A spraying aircraft stands on four splayed legs, whose lower ends run on as skids. This is the leg for two of its corners.

Datum: the middle of the leg's top end; x outboard, y toward the aircraft's near end, z up.

- Top: upright in a socket of 20.2 mm bore, down to z = -51. An M3 bolt crosses at z = -24, 30 degrees from x toward y.
- Bracket below it: bore 20.4 mm, upright, z = -51 to -74; two 3.2 mm rivets at z = -63, along x.
- Skid: level, along y, at x = 114 and z = -521. The leg ends at y = -22.6, where a 17.7 mm plug enters 31 mm and a 20 mm clamp grips.
- The leg's line meets the skid's at y = 159.
- A rubber foot is pushed along the leg and round its lower bend.
- Landing: 190 N upward at x = 114, y = 88, where the foot's sole ends.
- Mud, spray; 800 a year.

The sockets ask for 20 mm outside and the plug for an 18 mm bore, so this is a 20 x 1 mm tube. One bent piece makes leg and skid end, with no joint at the foot, where the ground hits.

The top must stay straight through the bracket, down to z = -74. I put the knee at z = -88; with a radius of 50 mm its bend of 24 degrees starts at about -77, just clear. The leg then runs straight to the lower bend of 110 degrees. That has the same radius, so one bending die serves both, and the rubber foot can follow it. At this radius the outside of the tube stretches by 10/50, or 20%, and 6061-T6 breaks at about 12%. So the tube is bent over a mandrel in temper T4, and aged to T6 before it is anodised.

If the leg carried the landing alone, 190 N x 145 mm of offset would be 28 N m. That is about 130 MPa at the rivet holes, under the 275 at which 6061-T6 yields.

The bolt's hole is 3.4 mm and the rivets' are 3.3. Both ends are chamfered by 0.5 mm to enter their sockets, and the tube is anodised.

CAD program (FreeCAD, mm):

```python
"""Left leg."""

import math

import FreeCAD as App
import Part
from FreeCAD import Vector

ARM_PITCH = 60
M3_CLEAR = 3.4
LEAD_IN = 0.5
RIVET_HOLE = 3.3
BRACE_APEX = 240
HEAD_AT = 65
LEG_D, LEG_WALL, LEG_BEND_R, LEG_TOP, KNEE_Z = 20, 1, 50, 538, 450
SKID_X, SKID_Z, SKID_CORNER, SKID_JOINT = 266.5, 17, 311, 128
POST_BOTTOM = 487
LEG_BOLT_Z = 514
BRACKET_RIVET_DROP = 12
SPLICE_COLLAR = (19.8, 2)


def sin(a):
    return math.sin(math.radians(a))


def cos(a):
    return math.cos(math.radians(a))


def polar(r, angle, across=0):
    return (r * cos(angle) - across * sin(angle), r * sin(angle) + across * cos(angle))


def bores(places, d, depth):
    """Cylinders that go in at each place against its way, with 1 mm to spare at both ends."""
    return [Part.makeCylinder(d / 2, depth + 2, point + way, way * -1) for point, way in places]


LEG_X, LEG_Y = BRACE_APEX * cos(ARM_PITCH) + HEAD_AT * cos(ARM_PITCH), (BRACE_APEX - HEAD_AT) * sin(ARM_PITCH)


def leg_path(sx, sy):
    return [Vector(sx * x, sy * y, z) for x, y, z in ((LEG_X, LEG_Y, LEG_TOP), (LEG_X, LEG_Y, KNEE_Z), (SKID_X, SKID_CORNER, SKID_Z), (SKID_X, SKID_JOINT + SPLICE_COLLAR[1] / 2, SKID_Z))]


def bent_path(points, radius):
    """A wire through the points, with its corners rounded."""
    edges = []
    start = points[0]
    for before, corner, after in zip(points, points[1:], points[2:]):
        u = (before - corner).normalize()
        v = (after - corner).normalize()
        half = u.getAngle(v) / 2
        setback = radius / math.tan(half)
        middle = corner + (u + v).normalize() * (radius / math.sin(half) - radius)
        arc_start, arc_end = corner + u * setback, corner + v * setback
        edges.append(Part.LineSegment(start, arc_start).toShape())
        edges.append(Part.Arc(arc_start, middle, arc_end).toShape())
        start = arc_end
    edges.append(Part.LineSegment(start, points[-1]).toShape())
    return Part.Wire(edges)


def bent_tube(points, d, wall, radius):
    path = bent_path(points, radius)
    outer, inner = [
        path.makePipeShell([Part.Wire(Part.Circle(points[0], points[1] - points[0], r).toShape())], True, False)
        for r in (d / 2, d / 2 - wall)
    ]
    bent = outer.cut(inner)
    # outer rims of the two ends
    rims = [
        e for e in bent.Edges
        if e.Length > math.pi * (d - wall)
        and min((e.CenterOfMass - end).Length for end in (points[0], points[-1])) < 0.01
    ]
    return bent.makeChamfer(LEAD_IN, rims)


def leg_points(hand):
    points = leg_path(1, -hand)
    return [p - points[0] for p in points]


def leg_holes(hand):
    """Places of the bolt's hole and of the rivets' holes."""
    way = Vector(*polar(1, -hand * 30), 0)
    bolt = (way * (LEG_D / 2) + Vector(0, 0, LEG_BOLT_Z - LEG_TOP), way)
    rivets = [(Vector(s * LEG_D / 2, 0, POST_BOTTOM - BRACKET_RIVET_DROP - LEG_TOP), Vector(s, 0, 0)) for s in (1, -1)]
    return bolt, rivets


hand = -1

bolt, rivets = leg_holes(hand)
strut = bent_tube(leg_points(hand), LEG_D, LEG_WALL, LEG_BEND_R)
for bore in bores([bolt], M3_CLEAR, LEG_D) + bores(rivets, RIVET_HOLE, 3):
    strut = strut.cut(bore)

result = strut
Part.show(result)
```
